The autopilot board of a teaching robot needs a case; this is its lower half. A lid closes it from the board's top face upward. Datum: the middle of the case's underside, z up.

- Board: 37 × 57 × 1.6 mm, centred, the length along y. Four 2.5 mm holes at (±14.5, ±18). Solder tails stand 1.8 mm below it.
- At the −y end two sockets face outward, from x = −13 to 14 and up to 4.5 mm above the board's top.
- At the +y end a USB plug, 10.6 × 8.5 mm, enters at x = −3, centred 1.3 mm above the board's top.
- Underneath, four foam pads of 12 × 12 mm stick on at (±8, ±23). Nothing may stand out there.
- Room: 50 × 66 mm.
- The lid must find its place by itself, and the board must not rattle.
- 10 a year, indoors.

Ten cases a year do not pay for a mould, so the tray is printed in PA12 powder, which needs no supports or draft.

Four bosses hold the board's underside at 5.6 mm. Over a 1.6 mm floor that leaves 2.2 mm below the solder tails. The walls are 2.2 mm thick and stand 0.3 mm off the board, for an outline of 42 × 62 mm.

Tapping screws of 2.2 × 9.5 mm come up through bosses and board into the lid, so the board itself is clamped. Their heads would lie partly under the foam pads, so they sink into 2.4 mm deep counterbores. The bosses are thickened round these.

The wall ends level with the board's top. A lip 1 mm thick and 1.6 mm high rises above it and locates the lid. The end walls are cut away for the two sockets and, with a notch 12 mm wide, for the USB plug.

CAD program (build123d, mm):

```python
"""Autopilot tray."""

from types import SimpleNamespace
from build123d import *

EDGE = 0.5  # chamfer round the underside
BOARD_T = 1.6
CASE_L, CASE_W, CASE_H, CASE_CORNER, CASE_BEVEL = 62, 42, 14, 6, 1.2
CASE_WALL, CASE_FLOOR, CASE_LIP, CASE_LIP_H, CASE_PLAY = 2.2, 1.6, 1, 1.6, 0.3
CASE_BOSS_D = 5
CASE_SCREW_SEAT = 2.4
PILOT_BOARD_Z = 5.6
PILOT_HOLE = 2.5
PILOT_HOLES = [(a * 14.5, b * 18) for b in (-1, 1) for a in (-1, 1)]
CASE_SEAM = PILOT_BOARD_Z + BOARD_T
USB_X, USB_Z, USB_WINDOW = -3, CASE_SEAM + 1.3, (12, 9)  # clears the largest grip of a USB micro-B plug, 10.6 x 8.5
PH = SimpleNamespace(pitch=2, pin=0.5, drill=0.75, tail=3.4, ends=3.9, width=4.5, height=6, wall=0.5, floor=1.15, off=-0.55, plug=6.85)  # JST PH, 2 A: signals
PILOT_END_SOCKETS = {"link": (8, -4, -24.5, 0), "receiver": (3, 10, -24.5, 0)}
ON = (Align.CENTER, Align.CENTER, Align.MIN)
SIDES = (-1, 1)


def socket_length(ways, series=PH):
    return (ways - 1) * series.pitch + series.ends


def case_outline(inset=0):
    with BuildSketch() as outline:
        RectangleRounded(CASE_W - 2 * inset, CASE_L - 2 * inset, CASE_CORNER - inset)
    return outline.sketch


def case_windows():
    """The openings in both end walls: one for the two side-entry sockets, one for the USB plug."""
    ends = [x + s * (socket_length(ways) / 2 + 2 * CASE_PLAY) for ways, x, *_ in PILOT_END_SOCKETS.values() for s in SIDES]
    with BuildPart() as windows:
        with Locations(((min(ends) + max(ends)) / 2, -CASE_L / 2, CASE_SEAM - CASE_PLAY)):
            Box(max(ends) - min(ends), 3 * CASE_WALL, PH.width + 3 * CASE_PLAY, align=ON)
        with Locations((USB_X, CASE_L / 2, USB_Z)):
            Box(USB_WINDOW[0], 3 * CASE_WALL, USB_WINDOW[1])
            Box(USB_WINDOW[0], 2 * CASE_BEVEL, CASE_H, align=ON)  # for the lid only, whose bevel would leave a thin edge above the plug; cuts nothing more from the tray
    return windows.part


with BuildPart() as tray:
    extrude(case_outline(), CASE_SEAM)
    chamfer(tray.edges().group_by(Axis.Z)[0], EDGE)
    extrude(case_outline(CASE_WALL - CASE_LIP), CASE_SEAM + CASE_LIP_H)  # locates the lid
    extrude(Pos(0, 0, CASE_FLOOR) * case_outline(CASE_WALL), CASE_H, mode=Mode.SUBTRACT)
    with Locations(*PILOT_HOLES):
        Cylinder(CASE_BOSS_D / 2, PILOT_BOARD_Z, align=ON)
        Cylinder(CASE_BOSS_D / 2 + 1.2, CASE_SCREW_SEAT + CASE_FLOOR, align=ON)
    with Locations(*[Location((x, y, 0), (180, 0, 0)) for x, y in PILOT_HOLES]):
        CounterBoreHole(PILOT_HOLE / 2, 2.4, CASE_SCREW_SEAT)
    add(case_windows(), mode=Mode.SUBTRACT)

result = tray.part
```
